We need 8,000 drive wheels a year for a classroom buggy used indoors. The wheel pushes onto a micro servo and carries an O-ring tyre, 56 mm inside with a 4.5 mm cord. One turn should cover about 210 mm.

Distances are outward from the end face of the servo's collar. The output spline is 4.8 mm across with 21 teeth and 3 mm long, and takes an M2 screw from outside. Screw heads on the chassis stand out to 2.1 mm, at radii from 32.5 mm. The wheel may reach out to 13 mm.

Stall torque is 0.127 N m, and each wheel carries up to 1.1 N. Pupils fit the wheel and its tyre themselves.

A toothed socket, a tyre groove and open spokes in one piece, 8,000 times a year, call for injection moulding; ABS is tough enough to grip a spline. The socket is 4.7 mm across, 0.1 under the spline, with a lead-in cone, and a 2.5 mm hole passes the screw.

The stretched tyre measures 67.5 mm outside, or 212 mm a turn. Its groove is 58.7 mm at the bottom, so the ring stretches about 5 % and stays put. The groove is an undercut, so two slides form it, and the mould parts in the tyre's plane. The spokes, the hub and the inside of the rim have 1.5 degrees of draft.

The rim starts 1.8 mm out from the collar at 31.5 mm radius, 1 mm inside the chassis screws' heads. Five swept spokes are hollow behind, with walls near 1.8 mm, to avoid sink marks. The rim under the groove is about 3.1 mm thick and will set the cooling time. Five shallow ring dimples surround the screw.

The model, in build123d:

```python
"""Wheel; z runs outward from the hub's end, which stands 0.3 out from the servo's collar."""

import math
from build123d import *

TYRE_D, RIM_D, WHEEL_W = 67.5, 63, 8.5
CORD = TYRE_D - RIM_D
RIM_IN_R, RIM_BACK, TYRE_Z = 26.2, 1.5, 4.9  # the mould parts at the tyre's plane
RIM_ROUND, LIP_ROUND = 2.6, 0.6
GROOVE_FLARE, TYRE_BITE = 0.15, 0.1  # the stretched tyre beds into its groove
SPOKES, SPOKE_FACE, SPOKE_DEPTH, SPOKE_SWEEP = 5, 6.8, 4, -18  # the roots are turned against the tips
SPOKE_ROOT_R, SPOKE_TIP, SPOKE_TIP_R, SPOKE_ROUND = 8.2, 5.8, 28, 0.8
SPOKE_WALL, INSIDE_ROUND = 1.8, 0.5  # the spokes are hollow behind
DRAFT = 1.5
HUB_D, SOCKET_D, HUB_HOLE = 7.5, 4.7, 2.5  # the socket grips the servo's 21-tooth spline of 4.8
DIMPLE_PCD, DIMPLE_D, DIMPLE_DEPTH = 10.4, 2.8, 0.3
HUB_GAP = 0.3  # to the servo's collar
SPLINE_D, SPLINE_TEETH, SPLINE_DEPTH, SPLINE_H = 4.8, 21, 0.22, 3
SOCKET_DEPTH = SPLINE_H - HUB_GAP
SIDES = (-1, 1)  # behind a spoke, then ahead of it
BASE = (Align.CENTER, Align.CENTER, Align.MIN)


def polar(r, angle):
    return r * math.cos(math.radians(angle)), r * math.sin(math.radians(angle))


def meet(a, b):
    """Where two straight edges cross; each is (direction of its normal, distance from the axle)."""
    (ax, ay), (bx, by) = polar(1, a[0]), polar(1, b[0])
    det = ax * by - ay * bx
    return (a[1] * by - b[1] * ay) / det, (ax * b[1] - bx * a[1]) / det


def through(p, q):
    """The edge from p to q, its normal to the right."""
    angle = math.degrees(math.atan2(q[1] - p[1], q[0] - p[0])) - 90
    nx, ny = polar(1, angle)
    return angle, nx * p[0] + ny * p[1]


def inset(edge, by):
    return edge[0], edge[1] - by


def outline(*corners):
    """A polygon from (point, corner radius) pairs."""
    with BuildSketch(mode=Mode.PRIVATE) as shape:
        with BuildLine():
            Polyline(*[point for point, _ in corners], close=True)
        make_face()
        for point, radius in corners:
            if radius:
                fillet(shape.vertices().sort_by_distance((*point, 0))[0], radius)
    face = shape.sketch.face()
    return face if face.normal_at().Z > 0 else -face


def serration(d):
    """The 21 teeth of a micro servo's spline."""
    return outline(*[(polar(d / 2 - SPLINE_DEPTH * (k % 2), 180 * k / SPLINE_TEETH), 0) for k in range(2 * SPLINE_TEETH)])


def star(wall=0):
    """The five swept spokes at the parting, less a wall all round."""
    pitch = 360 / SPOKES
    behind, ahead = (polar(SPOKE_ROOT_R, SPOKE_SWEEP + side * pitch / 2) for side in SIDES)
    flanks = [inset(through(p, q), wall) for p, q in ((behind, (SPOKE_TIP_R, -SPOKE_TIP / 2)), ((SPOKE_TIP_R, SPOKE_TIP / 2), ahead))]
    tip, end = ((0, RIM_IN_R - 0.5), SPOKE_ROUND) if wall else ((0, SPOKE_TIP_R), 0)
    edges = [(angle + k * pitch, distance) for k in range(SPOKES) for angle, distance in (flanks[0], tip, flanks[1])]
    return outline(*[(meet(a, b), radius) for a, b, radius in zip(edges, edges[1:] + edges[:1], (end, end, SPOKE_ROUND) * SPOKES)])


def drafted(face, z, amount, edge=0):
    """A face at height z drawn out by amount, with the mould's draft and a rounded far edge."""
    start = Plane((0, 0, z), x_dir=(1, 0, 0), z_dir=(0, 0, math.copysign(1, amount)))
    with BuildPart(mode=Mode.PRIVATE) as solid:
        with BuildSketch(Plane.XY.offset(z)):
            add(face)
        extrude(amount=amount)
        draft(solid.faces().filter_by(Plane.XY, reverse=True), start, DRAFT)
        if edge:
            fillet(solid.faces().sort_by(Axis(start.origin, start.z_dir))[-1].edges(), edge)
    return solid.part


slope, rim_r, back = math.tan(math.radians(DRAFT)), RIM_D / 2, SPOKE_FACE - SPOKE_DEPTH
with BuildPart() as wheel:
    # spokes, drafted both ways from the parting, and hollow behind
    add(drafted(star(), TYRE_Z, SPOKE_FACE - TYRE_Z, SPOKE_ROUND))
    add(drafted(star(), TYRE_Z, back - TYRE_Z))
    add(drafted(star(SPOKE_WALL), back, TYRE_Z - back, INSIDE_ROUND), mode=Mode.SUBTRACT)
    # rim, with the tyre's groove
    with BuildSketch(Plane.XZ):
        add(outline(((RIM_IN_R, TYRE_Z), 0), ((RIM_IN_R + slope * (TYRE_Z - RIM_BACK), RIM_BACK), LIP_ROUND), ((rim_r, RIM_BACK), 0.3),
                    ((rim_r, WHEEL_W), LIP_ROUND), ((RIM_IN_R + slope * (WHEEL_W - TYRE_Z), WHEEL_W), RIM_ROUND)))
        with Locations((rim_r + GROOVE_FLARE, TYRE_Z)):
            Circle(CORD / 2 + GROOVE_FLARE - TYRE_BITE, mode=Mode.SUBTRACT)
    revolve(axis=Axis.Z)
    # hub, socket and screw hole
    Cone(HUB_D / 2, HUB_D / 2 + slope * (SPOKE_FACE - 1), SPOKE_FACE - 1, align=BASE)
    fillet(wheel.edges(Select.NEW).filter_by(GeomType.CIRCLE).filter_by_position(Axis.Z, TYRE_Z - 0.1, TYRE_Z + 0.1), INSIDE_ROUND)
    with BuildSketch():
        add(serration(SOCKET_D))
    extrude(amount=SOCKET_DEPTH, mode=Mode.SUBTRACT)
    Cone(SPLINE_D / 2 + 0.3, SPLINE_D / 2 - 0.4, 0.7, align=BASE, mode=Mode.SUBTRACT)  # lead-in
    Cylinder(HUB_HOLE / 2, WHEEL_W, align=BASE, mode=Mode.SUBTRACT)
    with Locations((0, 0, SPOKE_FACE + 0.1)):
        with PolarLocations(DIMPLE_PCD / 2, SPOKES, SPOKE_SWEEP):
            Torus(DIMPLE_D / 2 - DIMPLE_DEPTH - 0.1, DIMPLE_DEPTH + 0.1, mode=Mode.SUBTRACT)

result = wheel.part
```
